Two of these press a loose saddle onto the bare cable in a battery clamp, so 600,000 are needed a year. Measured down from the saddle's top face, each passes a 6.6 mm hole through 5 mm of brass, with a 90° seat that opens to 8 mm at the top. Below lies a pad with an M6 thread 5 mm deep. The largest cable holds the saddle 6 mm off the pad, and the thread must still carry 2.3 kN there, at 3 N m. A rib on the saddle, 2.2 mm high with 45° sides, has its foot, before rounding, 5 mm from the axis. The saddle must be free to rock slightly on uneven strands. Fitters carry either a spanner or a flat screwdriver, and the air holds acid mist.

The tension is 2.3 kN on the 20 mm² of an M6 thread, or 114 MPa, so soft C10C serves without hardening. It is cold headed, trimmed to a hexagon, slotted, thread rolled and zinc plated.

A 90° cone under the head sits in the saddle's seat, centres it and lets it rock. It bears on 16 mm², at 144 MPa. Because the cone grows to the full 10 mm across flats, the hexagon starts 1 mm above the saddle, where the rib's sloping side has already drawn back from its corners.

The length under the head adds up from the largest cable: 1 mm of cone standing proud, 5 of saddle, 6 of gap and 5 of pad make 17 mm. The thread runs 13.5 mm from the tip and stops 1.5 mm short of the cone.

The head is 3 mm high and takes a 10 mm spanner, or a flat blade in its slot, 1.8 mm wide and 1.4 deep.

The part in OpenSCAD (millimetres):

```openscad
// Screw, head up. z = 0 is where the cone ends and the hexagon starts, 1 mm above the saddle's top face.

$fn = 96;

HEX_CHAMFER = 30;
SCREW_D = 6;
SCREW_L = 17;
HEX_AF = 10;
HEX_H = 3;
SLOT_W = 1.8;
SLOT_DEPTH = 1.4;
SLOT_ANGLE = 18;  // slots are sawn at any angle to the hexagon: one angle for both
TIP_CHAMFER = 0.8;
eps = 0.01;

rim = HEX_AF / 2 + HEX_H / tan(HEX_CHAMFER);

module turned_blank() {
    rotate_extrude()
        polygon([
            [0, -SCREW_L],
            [SCREW_D / 2 - TIP_CHAMFER, -SCREW_L],
            [SCREW_D / 2, -SCREW_L + TIP_CHAMFER],
            [SCREW_D / 2, (SCREW_D - HEX_AF) / 2],
            [HEX_AF / 2, 0],
            [rim, HEX_H],
            [0, HEX_H]
        ]);
}

module hexagon() {
    rotate(SLOT_ANGLE)
        circle(r = HEX_AF / 2 / cos(30), $fn = 6);
}

module screw() {
    difference() {
        intersection() {
            turned_blank();
            linear_extrude(2 * (SCREW_L + eps), center = true)
                hexagon();
        }
        translate([-HEX_AF, -SLOT_W / 2, HEX_H - SLOT_DEPTH])
            cube([2 * HEX_AF, SLOT_W, SLOT_DEPTH + eps]);
    }
}

screw();
```
